At the tail of a robot's forearm, a steel box tube 130 mm square with 5 mm walls, a fixed pin sticks out to one side and carries a link. This part holds the pin in the tube. The pin's seat is 80.02 mm in diameter and is pressed in up to a 94 mm collar, with a 2.5 mm fillet in the corner; a cap closes the other end. The pin's axis must be parallel to the elbow's, 320 mm away. When the robot swings, the link bends the pin with up to 2.5 kNm, first one way and then the other. One is needed for each of 200 robots a year.

A pin pressed into two 5 mm tube walls would soon work loose, so it gets one long seat through the whole tube. The boss is turned from S355 hollow bar, 100 mm outside and 136 mm long. It stands 3 mm proud of the tube on each side, which leaves room for the weld and gives the collar a clean face to rest on.

The bevel and the pin's end leave 132 mm of that length in contact. There the bending moment presses on the bore with at most 6 x 2.5 kNm / (80 x 132²) = 11 MPa.

A bore of 80 mm would make the press fit too light for that under reversing load. Its 0.02 mm of interference would grip with only 210,000 x 0.02 / 80 x (1 - 0.8²) / 2 = 9 MPa, so in the hardest swings the seat could open at its ends, and the pin would fret loose. The bore is therefore 79.97 mm, within 0.01 mm either way. The fit grips with at least 19 MPa, and at its usual 24 MPa it stretches the boss with about 110 MPa, far below the yield point of S355.

The bore is ground to that size after welding, in line with the elbow's seats; that makes the axes parallel whatever the weld has done. One end of the bore has a 2.5 mm bevel, so that the collar seats on its face and not on the pin's fillet.

The part in FreeCAD (millimetres):

```python
"""Tail boss."""

import FreeCAD as App
import Part
from FreeCAD import Vector

LEAD_IN = 0.8
HUB_D = 100
HUB_L = 136
MAIN_SEAL = (80, 100, 10)
MAIN_COLLAR = MAIN_SEAL[0]
SHOULDER_R = 2.5
TAIL_BORE = MAIN_COLLAR - 0.03  # within 0.01 either way; grips the pin's 80.02 seat without opening under the link's bending


def polygon(*corners):
    """A face in the XZ plane through corners (x, z)."""
    points = [Vector(x, 0, z) for x, z in corners]
    return Part.Face(Part.makePolygon(points + points[:1]))


outside, inside, end = HUB_D / 2, TAIL_BORE / 2, HUB_L / 2

section = polygon(
    (inside + SHOULDER_R, -end),  # fillet relief
    (outside - LEAD_IN, -end),
    (outside, -end + LEAD_IN),
    (outside, end - LEAD_IN),
    (outside - LEAD_IN, end),
    (inside + LEAD_IN, end),
    (inside, end - LEAD_IN),
    (inside, -end + SHOULDER_R),
)
tail_boss = section.revolve(Vector(0, 0, 0), Vector(0, 0, 1), 360)

result = tail_boss
Part.show(result)
```
